- Holds a drone's terrain radar upright beside a leg that leans by 21°.
- Datum: the radar's upright side face, at the height of its screws; x outboard to the leg, y aft, z up.
- Radar: 95 g, M3 threads in that face at y = 0 and y = −14, z = 0; M3 × 8 screws.
- Leg side: two spacers, 7 mm across, end at x = 12.7, z = 32.2, y = ±15. They slope down toward the radar at 21° to the level. An M3 screw stands 5 mm out of each.
- Load: 2.2 N at 2.4 g, with vibration. The radar must stay level.
- Room: 20 mm outboard of the radar, 25 mm aft of y = 0 and 20.5 mm forward of it, where two of the radar's ears stand 6 mm outboard of its side face.
- Outdoors, wet with spray.
- 1,000 a year.

The whole task is one angle: an upright face for the radar and a face tilted 21° for the spacers. Both run straight along y, so a single extruded section holds the angle in every piece, with no bending to set. I saw it 40 mm long from 6061-T6, then drill and tap it.

The upright is 3 mm thick and has two 3.4 mm holes. An M3 × 8 screw then enters the radar by 5 mm.

At the top the section thickens into a wedge. Its sloping face is 10 mm wide, about 8 mm of it flat between the rounded corners, enough for a 7 mm spacer. The wedge also gives depth for M3 threads 6.5 mm long, cut square to that face, so the 5 mm of screw doesn't bottom. No nuts are needed behind, where the radar sits.

CAD program (FreeCAD, mm):

```python
"""Radar bracket, drawn in its place on the drone: the brief's datum is at (-172, -60, 112), and outboard is -x."""

import FreeCAD as App
import Part
from FreeCAD import Vector
from math import radians, tan

SKID_X = 271
FOAM_D = 48
SKID_Z = FOAM_D / 2
SPLAY = 21
LEG_Y = 60
RADAR_CLAMP_Z = 152
RADAR_CLAMP_T = 12.5
RADAR_BOLT = (15, 6)
RADAR_SPACER = 25
RADAR_AT, RADAR = (-139, -68, 126), (66, 30, 66)
RADAR_SCREWS = [(-LEG_Y - 14, 112), (-LEG_Y, 112)]  # y, z
X = Vector(1, 0, 0)
PITCH = {3: 0.5, 4: 0.7, 5: 0.8, 6: 1}


def drill(shape, at, along, d, depth, thread=0):
    """A drilled hole. With thread, it is tapped so deep and d is the thread's size."""
    r = (d - PITCH[d] if thread else d) / 2
    shape = shape.cut(Part.makeCylinder(r, depth, at, along))
    shape = shape.cut(Part.makeCone(r, 0, 0.6 * r, at + along * depth, along))
    if thread:
        shape = shape.cut(Part.makeCylinder(d / 2, thread, at, along))
    return shape


def leg_place(i, j, z):
    """On a leg's axis at height z: its z runs up the leg, its x outward."""
    x = SKID_X - (z - SKID_Z) * tan(radians(SPLAY))
    turn = App.Rotation(Vector(0, 0, 1), 90 - 90 * i) * App.Rotation(Vector(0, 1, 0), -SPLAY)
    return App.Placement(Vector(i * x, j * LEG_Y, z), turn)


RADAR_LEG = leg_place(-1, -1, RADAR_CLAMP_Z)
RADAR_SIDE, RADAR_BRACKET_W, RADAR_BRACKET_T = RADAR_AT[0] - RADAR[0] / 2, 40, 3
RADAR_SEAT = RADAR_LEG * App.Placement(Vector(-RADAR_CLAMP_T - RADAR_SPACER, 0, RADAR_BOLT[1]), App.Rotation())


def radar_bracket_section(y):
    top, low = RADAR_SEAT.multVec(Vector(0, 0, 5)), RADAR_SEAT.multVec(Vector(0, 0, -5))
    back = RADAR_SIDE - RADAR_BRACKET_T
    foot = RADAR_SCREWS[0][1] - 7
    points = [(top.x, top.z), (low.x, low.z), (back, low.z - 6), (back, foot), (RADAR_SIDE, foot), (RADAR_SIDE, top.z)]
    return Part.Face(Part.makePolygon([Vector(x, y, z) for x, z in [*points, points[0]]]))


part = radar_bracket_section(-LEG_Y - RADAR_BRACKET_W / 2).extrude(Vector(0, RADAR_BRACKET_W, 0))
part = part.makeFillet(1, [e for e in part.Edges if e.BoundBox.YLength > RADAR_BRACKET_W / 2])

for side in (-1, 1):
    part = drill(part, RADAR_SEAT.multVec(Vector(0, side * RADAR_BOLT[0], 0)), RADAR_LEG.Rotation.multVec(-X), 3, 8, 6.5)
for y, z in RADAR_SCREWS:
    part = drill(part, Vector(RADAR_SIDE, y, z), -X, 3.4, 4)

result = part
Part.show(result)
```
